Hold a small gearmotor and its end-of-travel switch on the front face of a cross member. x is from the vehicle's centreline, y forward from that face, z from the crank's axis.

The member offers M6 screws from behind at x 89, z ±20; nobody can hold a nut in front. The gearmotor is 60 square, 112 long, with its face at x 63 and its shaft at y 39, pointing toward the centreline. It has a 24 mm boss, 3 high, and four M4 threads on a 70 circle at 45°. Its crank turns between x 31 and 41, through the side nearer the member.

An M12 proximity switch, 50 long, points back at the crank at x 36, z 0, with its tip at y 63.5.

The motor pushes against end stops with up to 5 N m. These are posts 20 mm across, which its two front screws hold on the bracket, on the side toward the centreline. Indoors, 150 a year.

The motor's face and the switch must keep their places relative to each other, because the switch reads the crank across a gap of 2 mm. So one piece carries both: a Z of 4 mm S235, 68 high, laser-cut and folded twice.

The foot lies on the member. The middle wall has its outer face at x 63, with a 24.3 mm hole that centres the motor's boss. At a stop the crank's tip pushes on the post along a line 25 mm from the shaft's axis, so five newton metres are 200 N. They act 23 mm off the sheet and bend it with 4.6 N m. Even a strip only as wide as the post, less its hole, then sees about 110 MPa, and S235 yields at 235. The front flange begins at y 79 and reaches in to x 22, so the switch's 12.4 mm hole at x 36 has metal all round. The switch's own nuts set its gap.

Clinch nuts in the foot take the M6 screws from behind. They stand 4 mm proud of the foot and leave 1 mm to the motor, which is tight but fixed. The holes for them are drilled after folding. So are the two motor holes at y 14, whose edges lie only 4 mm from the bend and could be drawn oval by it. Then the bracket is zinc-plated.

The model, in build123d:

```python
"""Hitch motor bracket. x from the vehicle's centreline, z from the crank's axis. y runs back from the member's face, so the brief's forward places are negative here. Its front flange holds the crank switch."""

import math
from build123d import *

MEMBER = 4
ROLLER = 16
PIN_Y = 1170
HITCH_FACE = PIN_Y + 22
BLOCK_Z = 133
CRANK_Y, THROW, CRANK_X, CRANK_THICK = 1153, 26, 31, 10
CRANK_Z = BLOCK_Z - 1 - ROLLER / 2 - THROW
CRANK_SWITCH_WALL = 1113
HITCH_SHAFT_LONG = 32
HITCH_MOTOR_PCD = 70
HITCH_MOTOR_X = CRANK_X + HITCH_SHAFT_LONG
MOTOR_FOOT_SCREWS = [(HITCH_MOTOR_X + 26, CRANK_Z + z) for z in (-20, 20)]
CLEAR = {3: 3.4, 4: 4.5, 5: 5.5, 6: 6.6, 8: 9, 10: 11}
CLINCH = {3: (4.2, 6.3, 1.5), 4: (5.4, 7.9, 2), 5: (6.4, 8.7, 2), 6: (8.7, 11, 4)}  # shank, body, height


def polar(radius, degrees):
    return radius * math.cos(math.radians(degrees)), radius * math.sin(math.radians(degrees))


def circle_of(pcd, count, start=0):
    return [polar(pcd / 2, start + k * 360 / count) for k in range(count)]


def across_y(y):
    """The upright plane at y, with x and z as its coordinates."""
    return Plane.XZ.offset(-y)


def folded(plane, points, thick, radius=None):
    """Section of a sheet bent along points; the metal lies left of the way."""
    near = [Vector(*p) for p in points]
    ways = [(b - a).normalized() for a, b in zip(near, near[1:])]
    left = [Vector(-w.Y, w.X) for w in (ways[0], *ways, ways[-1])]
    far = [p + (a + b) * thick / (1 + a.dot(b)) for p, a, b in zip(near, left, left[1:])]
    with BuildSketch(plane) as section:
        Polygon(*near, *far[::-1], align=None)
        for k in range(1, len(near) - 1):
            inner, outer = (far[k], near[k]) if ways[k - 1].cross(ways[k]).Z > 0 else (near[k], far[k])
            fillet(section.vertices().sort_by_distance(inner)[0], radius or thick)
            fillet(section.vertices().sort_by_distance(outer)[0], (radius or thick) + thick)
    return section.sketch


def holes(plane, points, d, depth):
    with Locations(*[plane.location * Pos(*p) for p in points]):
        Hole(d / 2, depth)


HITCH_MOTOR_SCREWS = circle_of(HITCH_MOTOR_PCD, 4, 45)

face, axis, web, wall = Plane.YZ.offset(HITCH_MOTOR_X), CRANK_Y - HITCH_FACE, HITCH_MOTOR_X - MEMBER, CRANK_SWITCH_WALL - HITCH_FACE
with BuildPart() as bracket:
    extrude(folded(Plane.XY, [(HITCH_MOTOR_X + 40, 0), (web, 0), (web, wall), (CRANK_X - 9, wall)], MEMBER), amount=34, both=True)
    holes(across_y(wall), [(CRANK_X + CRANK_THICK / 2, 0)], 12.4, MEMBER)
    holes(face, [(axis, 0)], 24.3, MEMBER)
    holes(face, [(axis + a, b) for a, b in HITCH_MOTOR_SCREWS], CLEAR[4], MEMBER)
    holes(across_y(0), [(x, z - CRANK_Z) for x, z in MOTOR_FOOT_SCREWS], CLINCH[6][0], MEMBER)

result = bracket.part
```
